The hood of an outdoor battery tug is locked by a quarter-turn cam in its side wall, and this is the fixed piece on the deck that the cam hooks under. Take the point on the deck straight below the lock's axis, at the wall's outer face, as datum. The axis runs level into the machine, 28 mm above the deck. The cam is 2 mm thick and turns in the band from 17 to 19 mm inside the datum. Its hook is an arc of 20 mm inner radius about the axis, 26 mm outside, hanging straight down when locked; its hub has a radius of 8.5 mm. An arm joins the two, starting 4.5 mm from the axis toward the machine's front, and swings away forward as the cam is unlocked. The deck is 6 mm thick and has a slot for this piece, 8.2 mm long inward and 6.2 wide, centred 30 mm inside the datum. Someone may pull up on the locked hood with 300 N at the catch, and that pull must not turn the cam. A thousand are needed each year.

To keep a pull from turning the cam, the contact must lie straight under the lock's axis. So the catch is a post with a finger that points outward beneath the axis, cut by laser from 6 mm S235 and welded to the deck.

The finger's underside is 8.6 mm above the deck, 19.4 below the axis, which leaves 0.6 mm to the hook's arc straight under the axis and 0.4 at the finger's edge, 3 mm to the side. The hook touches that edge first, but its arc is centred on the axis, so the force still runs through the axis. It is 7 mm deep, so its top stays 3.9 mm below the cam's hub. It ends 12 mm inside the datum, 5 mm past the cam. Its side stays 1.5 mm from the cam's arm.

The post starts 24 mm in, clear of the turning cam. At the finger's root 300 N acts on a lever of about 6 mm: 1,800 N mm / 49 mm³ = 37 MPa.

A tab 8 mm wide under the post drops into a slot in the deck and sets the position before welding.

The model, in FreeCAD:

```python
"""Lock catch. Its finger lies straight under the lock's axis, so that a pull on the hood can't turn the cam.

The origin is on the deck at the post's outer face, 24 mm inside the datum: x runs into the machine, y up,
and z through the thickness toward the machine's rear, with the lock's axis over z = 3.
"""

import math
import FreeCAD as App
import Part
from FreeCAD import Vector


def pair(size, middle=0):
    return (middle - size, middle + size)


PLATE = 6
TAB_SHORT = 0.5
DECK_Z = 410
LOCK_AT = (100, 438)
CAM_HOOK_R = 20
CATCH_POST = 12
CATCH_HOOK = 12
CATCH_TAB = 8


def outline(corners):
    """A face through corners (x, y); (x, y, r) is rounded."""
    points = [Vector(c[0], c[1], 0) for c in corners]
    bends = []
    for i, corner in enumerate(corners):
        point = points[i]
        if len(corner) == 2:
            bends.append([point])
            continue
        radius = corner[2]
        back = (points[i - 1] - point).normalize()
        ahead = (points[(i + 1) % len(points)] - point).normalize()
        half = back.getAngle(ahead) / 2
        reach = radius / math.tan(half)
        middle = point + (back + ahead).normalize() * (radius / math.sin(half) - radius)
        bends.append([point + back * reach, middle, point + ahead * reach])
    edges = []
    for i, bend in enumerate(bends):
        edges.append(Part.LineSegment(bends[i - 1][-1], bend[0]).toShape())
        if len(bend) == 3:
            edges.append(Part.Arc(*bend).toShape())
    return Part.Face(Part.Wire(edges))


def tabbed(x0, x1, y, middle, length, wall):
    """An edge from x0 to x1 with a tab that reaches into a wall of this thickness (a negative one lies below the edge)."""
    near, far = pair(math.copysign(length / 2, x1 - x0), middle)
    end = y + wall - math.copysign(TAB_SHORT, wall)
    return [(x0, y), (near, y), (near, end), (far, end), (far, y), (x1, y)]


def plate(corners, thickness):
    return outline(corners).extrude(Vector(0, 0, thickness))


under = LOCK_AT[1] - CAM_HOOK_R + 0.6 - DECK_Z
catch = plate([*tabbed(0, CATCH_POST, 0, CATCH_POST / 2, CATCH_TAB, -PLATE), (CATCH_POST, under + 7, 4), (-CATCH_HOOK, under + 7, 2), (-CATCH_HOOK, under, 1), (0, under, 1.5)], PLATE)

result = catch
Part.show(result)
```
